In a circuit breaker this small lever keeps a folding knee straight until a trip lever lets it go. Take the origin on its pivot, a live 2 mm pin that ends 3.6 mm outward from the pole's middle plane. A 1.2 mm wire link enters from the outer side at (1.7, 4.5) mm, ends 2.1 mm from the middle plane and pushes with about 17 N. The trip lever's catch supports the latch at (11.6, 4.0) mm, between 3.9 and 5.3 mm outward, with up to 4.6 N. Between pivot and catch, a spring and a pin end reach 2.2 mm outward, and the latch sweeps past them. The link must stay insulated from the pin. Yearly need: 1,000,000.

Pin and link must not touch electrically, so the latch is a PBT-GF30 moulding with two blind holes from opposite sides. The 2.1 mm pin hole stops 1 mm short of the outer face, and the 1.3 mm link hole 0.85 mm short of the inner one. A small cone at the link hole's mouth gives room for the wire's bend.

The long tail puts the catch 12.3 mm from the pivot, so it carries only about a quarter of the link's load and a light release can free it. The tail is 3 mm wide but only 1.35 mm thick, starting 2.35 mm outward, to clear the spring and pin end by 0.15 mm. A 0.6 mm bevel leads it past them. Bending at its root is about 4.6 x 10 / 1.6 = 29 MPa, low enough for a part that stays loaded for years. A 2 mm peg with a flat reaches out to the catch.

The part in OpenSCAD (millimetres):

```openscad
// Latch. The peg on its tail bears a quarter of the link's load. Blind holes insulate the link from the live pin.
//
// The link also pulls on it, so that a welded contact keeps the handle from OFF.

$fn = 96;

DRAFT = 0.6;
PLAY = 0.1;
PIN_D = 2;
FIT = 0.1;
LATCH_PIN_L = 8;
LATCH_PIN_Z = -4.4;
ELBOW = [-53.2, 32.4];
PEG = [-41.6, 36.4];
LINK_D = 1.2;
LINK_Z = 5.7;
LINK_LEGS = [9.5, 3.6];
KNEE = [-51.5, 36.9];
PEG_D = 2;
PEG_FLAT = 0.2;
PEG_FLAT_AT = 198;
TAIL_D = 3;
TAIL_BEVEL = 0.6;
LATCH_Z = [1.15, 4.8];
TAIL_Z = [2.35, 3.7];
LEVER_Z = [3.9, 5.3];
eps = 0.01;

// A disc that rises or falls from one level of Z to another, narrowing by the draft
module rise(d, centre, start, end, draft = 0) {
    h = abs(end - start);
    tip = d - 2 * h * tan(draft);
    translate([centre[0], centre[1], min(start, end)])
        cylinder(h = h, d1 = end > start ? d : tip, d2 = end > start ? tip : d);
}

module knee() {
    root = TAIL_Z[0] + TAIL_BEVEL;
    hull()
        for (end = LATCH_Z, centre = [ELBOW, KNEE])
            rise(3, centre, root, end, DRAFT);
    hull()
        for (end = LATCH_Z)
            rise(4.4, ELBOW, root, end, DRAFT);
}

// A bevel leads the tail past the contact spring and the carrier pin's end
module tail() {
    root = TAIL_Z[0] + TAIL_BEVEL;
    hull()
        for (centre = [ELBOW, PEG]) {
            rise(TAIL_D, centre, root, TAIL_Z[0], 45);
            rise(TAIL_D, centre, root, TAIL_Z[1]);
        }
}

module peg() {
    translate([PEG[0], PEG[1], TAIL_Z[1] - eps])
        linear_extrude(LEVER_Z[1] - TAIL_Z[1] + eps)
            difference() {
                circle(d = PEG_D);
                rotate(PEG_FLAT_AT)
                    translate([PEG_FLAT, -PEG_D])
                        square([PEG_D, 2 * PEG_D]);
            }
}

// room for the link's bend
module bend_room() {
    r = (LINK_D + FIT) / 2;
    h = 0.6;
    translate([KNEE[0], KNEE[1], LATCH_Z[1] - h])
        cylinder(h = h + eps, r1 = r, r2 = 0.9 + eps * (0.9 - r) / h);
}

translate([-ELBOW[0], -ELBOW[1], 0])
    difference() {
        union() {
            knee();
            tail();
            peg();
        }
        rise(PIN_D + FIT, ELBOW, 0, LATCH_PIN_Z + LATCH_PIN_L + 0.2);
        rise(LINK_D + FIT, KNEE, LINK_Z, LINK_Z - LINK_LEGS[1] - PLAY);
        bend_room();
    }
```
